- Weather cover over a spraying drone's battery. It comes off by hand at every pack change.
- Datum: centre of the deck's top; nose toward -y, z up.
- Foam on the deck, 4 mm thick, runs 9 to 15 mm outside an outline with corners (±37, -181), (±69, -85), (±56, 171), rounded 16, 40 and 40. It should be squeezed by about 1.3 mm. At nose and tail it is open for 16 mm, to drain.
- Four ball studs at (±55, -145) and (±47.5, 165.5) snap into rubber grommets. Each grommet needs a 5.5 mm hole in a level face whose underside is at z = 8.8.
- To clear: pack with straps and tray, 104 x 178, top at z = 83; satellite receiver, 52 across at (0, 119), top at z = 102; battery leads at (-38, -122), up to z = 64.
- The pack gives off heat; air must pass.
- Sun, rain, pesticide; 200 a year.

A light shell, 200 a year, open below: that suits thermoforming over a single mould. ASA stands sunlight, and white keeps the pack cooler. The finished wall is drawn 1.2 mm thick. Forming stretches the sheet to about 2.2 times its area, so it starts at 3 mm, which leaves 3 / 2.2 = 1.4 mm on average and less low on the sides. The sides have 3 degrees of draft to leave the mould.

Only the satellite receiver needs the full height. So the roof stays at z = 93, about 8 mm clear of the straps, and a round hump over the receiver rises to 114. Toward the nose the roof slopes down, still above the leads. Edges are rounded by 9 mm, which keeps the sheet from thinning there and stiffens the shell.

Round the foot runs a brim, 13 mm wide. It gives the grommets their level face, and its turned-down rim ends 2.7 mm above the deck, which squeezes the foam by the 1.3 mm asked for.

Five bowed slots in the nose and three in the tail, all 3.5 mm wide, let air through from end to end. They are routed after forming, with the stud holes. Some rain will enter by them.

The model, in build123d:

```python
"""Canopy. The deck's top is at z = 506.2 here, not at 0; x and y are as in the brief."""

import math
from functools import cache
from build123d import *

X, Y, Z = Vector(1, 0, 0), Vector(0, 1, 0), Vector(0, 0, 1)
ON_BASE = (Align.CENTER, Align.CENTER, Align.MIN)


def sin(degrees):
    return math.sin(math.radians(degrees))


def tan(degrees):
    return math.tan(math.radians(degrees))


def level(spots, z):
    return [(x, y, z) for x, y in spots]


PLATE = 1.2
DECK_UNDER = 505
DECK_TOP = DECK_UNDER + PLATE
CANOPY_WALL, CANOPY_DRAFT, CANOPY_EDGE = 1.2, 3, 9
NOSE, BROW, TAIL, TAIL_R, HUMP_Y = (37, -181), (69, -85), (56, 171), 40, 119
NOSE_Z, ROOF_Z, HUMP_Z, HUMP_TOP_R, HUMP_FOOT_R = 563, 599, 620, 35, 64
SEAL_T = 4
SEAL_SQUEEZE = 1.3
BRIM = 13
RIM_Z, BRIM_TOP = DECK_TOP + SEAL_T - SEAL_SQUEEZE, DECK_UNDER + 10 + CANOPY_WALL
CANOPY_STUDS = [(side * x, y) for x, y in ((55, -145), (47.5, 165.5)) for side in (1, -1)]
CANOPY_GROMMET = (3.5, 5.5)
NOSE_VENTS = ((-94, 62), (-107, 52), (-120, 40), (-133, 26), (-147, 12))  # y, length
TAIL_VENTS, TAIL_VENT, VENT_W, VENT_BOW = (549, 566, 583), 52, 3.5, 130


def rod(d, start, way, length, mode=Mode.ADD):
    """A cylinder on the part that is being built."""
    with Locations(Plane(start, z_dir=way)):
        Cylinder(d / 2, length, align=ON_BASE, mode=mode)


def holes(d, starts, way, depth):
    for start in starts:
        rod(d, start, way, depth, Mode.SUBTRACT)


def blended(points, radii, closed=False):
    """Straights through the points, with an arc of the given radius at each corner."""
    points, stations = [Vector(p) for p in points], []
    for k, (corner, radius) in enumerate(zip(points, radii)):
        if not radius:
            stations.append([corner])
            continue
        back, ahead = (points[k - 1] - corner).normalized(), (points[(k + 1) % len(points)] - corner).normalized()
        half = back.get_angle(ahead) / 2
        crown = corner + (back + ahead).normalized() * (radius / sin(half) - radius)
        stations.append([corner + back * (radius / tan(half)), crown, corner + ahead * (radius / tan(half))])
    edges = []
    for here, following in zip(stations, stations[1:] + stations[:closed]):
        if len(here) == 3:
            edges.append(Edge.make_three_point_arc(*here))
        if (following[0] - here[-1]).length > 1e-5:
            edges.append(Edge.make_line(here[-1], following[0]))
    return edges


def outline(corners):
    """A face through corners (x, y) or (x, y, radius)."""
    face = Face(Wire(blended([c[:2] for c in corners], [c[2] if len(c) > 2 else 0 for c in corners], closed=True)))
    return face if face.normal_at().Z > 0 else -face


def canopy_plan(grow):
    """The canopy's foot, grown or shrunk all round."""
    half = [(*NOSE, 16), (*BROW, 40), (*TAIL, TAIL_R)]
    plan = outline(half + [(-x, y, r) for x, y, r in half[::-1]])
    return Face(plan.outer_wire().offset_2d(grow)) if grow else plan


@cache
def canopy_body(inset, low=RIM_Z):
    """The canopy's skin down to the height low, or with an inset the room under it."""
    fall = (ROOF_Z - NOSE_Z) / (BROW[1] - NOSE[1])
    roof, crown, far = ROOF_Z - inset, HUMP_Z - inset, NOSE[1] - 20
    side = outline([(far, RIM_Z - 20), (200, RIM_Z - 20), (200, roof), (BROW[1], roof, 30 - inset), (far, roof - fall * (BROW[1] - far))])
    hump = outline([(0, roof - 5), (80, roof - 5), (80, roof), (HUMP_FOOT_R - 0.4 * inset, roof, 24 + inset), (HUMP_TOP_R - 0.4 * inset, crown, 14 - inset), (0, crown)])
    with BuildPart() as top:
        extrude(Plane.YZ * side, 100, both=True)
        revolve(Plane((0, HUMP_Y, 0), x_dir=Y, z_dir=X) * hump, Axis((0, HUMP_Y, 0), Z))
    with BuildPart() as brim:
        extrude(Pos(0, 0, low) * canopy_plan(BRIM - inset + (BRIM_TOP - low) * tan(8)), BRIM_TOP - inset - low, dir=Z, taper=8)
        fillet(brim.edges().group_by(Axis.Z)[-1], 3 - inset)
    with BuildPart() as body:
        extrude(Pos(0, 0, BRIM_TOP - inset) * canopy_plan(-inset), HUMP_Z - RIM_Z, dir=Z, taper=CANOPY_DRAFT)
        add(top.part, mode=Mode.INTERSECT)
        walls = [f for f in body.faces() if abs(f.normal_at().Z) < 0.1]
        tops = [e for f in body.faces() if f.normal_at().Z > 0.1 for e in f.edges()]
        fillet([e for f in walls for e in f.edges() if any(e.is_same(t) for t in tops)], CANOPY_EDGE - inset)
        add(brim.part)
    return body.part


def nose_vent(y, length):
    """Start, middle and end of a bowed slot."""
    half = (length - VENT_W) / 2
    drop = VENT_BOW - math.sqrt(VENT_BOW ** 2 - half ** 2)
    return (-half, y - drop), (0, y), (half, y - drop)


def nose_vents():
    with BuildSketch() as vents:
        for vent in NOSE_VENTS:
            SlotArc(Edge.make_three_point_arc(*nose_vent(*vent)), VENT_W)
    return vents.sketch


def tail_vents():
    with BuildSketch(Plane.XZ.offset(-HUMP_Y)) as vents:
        with Locations(*[(0, z) for z in TAIL_VENTS]):
            SlotOverall(TAIL_VENT, VENT_W)
    return vents.sketch


with BuildPart() as canopy:
    add(canopy_body(0))
    add(canopy_body(CANOPY_WALL, RIM_Z - 1), mode=Mode.SUBTRACT)
    extrude(nose_vents(), HUMP_Z, dir=Z, mode=Mode.SUBTRACT)
    extrude(tail_vents(), TAIL[1] - HUMP_Y + 1, dir=Y, mode=Mode.SUBTRACT)
    holes(CANOPY_GROMMET[1], level(CANOPY_STUDS, BRIM_TOP), -Z, 2 * CANOPY_WALL)

result = canopy.part
```
